The rear fuselage of a 3.9 t cargo aircraft needs a frame to hold its thin skin in shape between two stations 520 mm ahead and 650 mm behind. Heights are above the cabin's belly, widths from the centreline.

- Inside of the skin at this station: sides at ±511, belly at 258, roof at 1,574, corners of 187 radius.
- Going aft, the sides close in at 10.4°, the belly rises at 8.1° and the roof falls at 9.0°.
- Stringers 20 mm square run unbroken along the middle of belly and roof, and along each side at heights 760 and 940.
- Separate corner panels lap 25 mm under the flat ones, so the frame can be bonded only to the flat panels.
- A fitter must crawl through to the tail bolts, and four 6 mm looms pass.
- No fitting loads arrive here.
- Six a year.

With no fittings to carry, this frame only has to keep the skin from changing shape, so light sheet will do: 5052-H32, 1.5 mm, laser-cut and bent on the brake. No die is needed.

It is a closed ring 90 mm deep. That leaves an opening of about 830 x 1,130 mm for the fitter and the looms.

Ten flanges, each reaching 26 mm aft of the web's flat face, give the glue its area. They are bent past square, by 98 to 100°, because the fuselage narrows towards the tail; square flanges would touch only along one edge. They stop 12 mm short of the corner panels' laps, so they lie on one thickness of skin.

Six notches, 30 mm wide and 26 deep, let the 20 mm stringers through with 5 mm to spare on each side. The web's own corners follow the 187 mm radius.

The part in FreeCAD (millimetres):

```python
"""Frame 16.

x runs forward from the upper wing's leading edge, so the web's flat face stands at x = -5300; y runs to port from the centreline, and z up from the cabin's belly.
"""

import math
import FreeCAD as App
import Part
from FreeCAD import Vector

SKIN = 1.2
LIGHT = 1.5  # gauge of the frame
BEND = 1.5  # inside radius of a flange, in thicknesses
BOND = 0.06  # glue line
LAP = 25
# The straights of the fuselage's lines at this frame
PLAN = ((-8020, 12), (-3900, 770))
KEEL = ((-8020, 645), (-3500, 0))
ROOF = ((-8020, 1145), (-1800, 2130))
CORNER = ((-7100, 120), (-3900, 240))
FRAME_DEPTH = 90
STRINGER = 20
TAIL_STRINGERS = dict(side=(760, 940), flat=(0,))


def level(line, u, distance=0):
    """The height at u of a line that runs toward +u, moved so far to its left."""
    (u0, v0), (u1, v1) = line
    slope = (v1 - v0) / (u1 - u0)
    return v0 + slope * (u - u0) + distance * math.hypot(1, slope)


def around(centre, size):
    return centre - size / 2, centre + size / 2


def oblong(y, z, radius):
    """A block as thick as the web, with rounded corners."""
    box = Part.makeBox(gauge, y[1] - y[0], z[1] - z[0], Vector(x - gauge, y[0], z[0]))
    return box.makeFillet(radius, [e for e in box.Edges if abs(e.Length - gauge) < 1e-6])


def flange(start, end, leg, angle):
    """A bend and its leg, along an edge of the web, with the web on the left."""
    a, b = Vector(x, *start), Vector(x, *end)
    out = (b - a).normalize().cross(Vector(1, 0, 0))
    outer, inner = back, BEND * gauge

    def at(radius, turn, along=0):
        u = radius * math.sin(turn) + along * math.cos(turn)
        v = outer - radius * math.cos(turn) + along * math.sin(turn)
        return a + out * u + Vector(-v, 0, 0)

    profile = Part.Wire([
        Part.Arc(at(outer, 0), at(outer, angle / 2), at(outer, angle)).toShape(),
        Part.LineSegment(at(outer, angle), at(outer, angle, leg)).toShape(),
        Part.LineSegment(at(outer, angle, leg), at(inner, angle, leg)).toShape(),
        Part.LineSegment(at(inner, angle, leg), at(inner, angle)).toShape(),
        Part.Arc(at(inner, angle), at(inner, angle / 2), at(inner, 0)).toShape(),
        Part.LineSegment(at(inner, 0), at(outer, 0)).toShape(),
    ])
    return Part.Face(profile).extrude(b - a)


x, gauge, reach = -5300, LIGHT, 26
back = gauge * (1 + BEND)  # from the web's edge to the outer face of its flange
radius = level(CORNER, x)
edge, angle = {}, {}
for name, line, outward in (("side", PLAN, 1), ("belly", KEEL, -1), ("roof", ROOF, 1)):
    inset = -outward * (SKIN + BOND)
    near, far = level(line, x - back, inset), level(line, x - reach, inset)
    lean = math.atan2(outward * (far - near), reach - back)
    edge[name], angle[name] = near - outward * back / math.cos(lean), math.pi / 2 - lean
half, bottom, top = edge["side"], edge["belly"], edge["roof"]

# The flanges stop short of the corners, which are tightest at the flanges' tips
tip = x - reach
deck = level(PLAN, tip) - level(CORNER, tip) - LAP - 12
low = level(KEEL, tip) + level(CORNER, tip) + LAP + 12
high = level(ROOF, tip) - level(CORNER, tip) - LAP - 12

depth, notch = FRAME_DEPTH, STRINGER + 10
flat_gaps = [around(y, notch) for y in TAIL_STRINGERS["flat"]]
side_gaps = [around(z, notch) for z in TAIL_STRINGERS["side"]]
windows = [oblong((depth - half, half - depth), (bottom + depth, top - depth), radius - 70)]
for gap in flat_gaps:
    windows.append(oblong(gap, (bottom - 20, bottom - back + notch), 5))
    windows.append(oblong(gap, (top + back - notch, top + 20), 5))
for gap in side_gaps:
    windows.append(oblong((half + back - notch, half + 20), gap, 5))
    windows.append(oblong((-half - 20, -half - back + notch), gap, 5))
web = oblong((-half, half), (bottom, top), radius).cut(windows)

flat_marks = [-deck, *(mark for gap in flat_gaps for mark in gap), deck]
side_marks = [low, *(mark for gap in side_gaps for mark in gap), high]
rows = []
for a, b in zip(flat_marks[::2], flat_marks[1::2]):
    rows.append(((a, bottom), (b, bottom), "belly"))
    rows.append(((b, top), (a, top), "roof"))
for a, b in zip(side_marks[::2], side_marks[1::2]):
    rows.append(((half, a), (half, b), "side"))
    rows.append(((-half, b), (-half, a), "side"))
flanges = [flange(start, end, (reach - back) / math.sin(angle[name]), angle[name]) for start, end, name in rows]

result = web.multiFuse(flanges).removeSplitter()
Part.show(result)
```
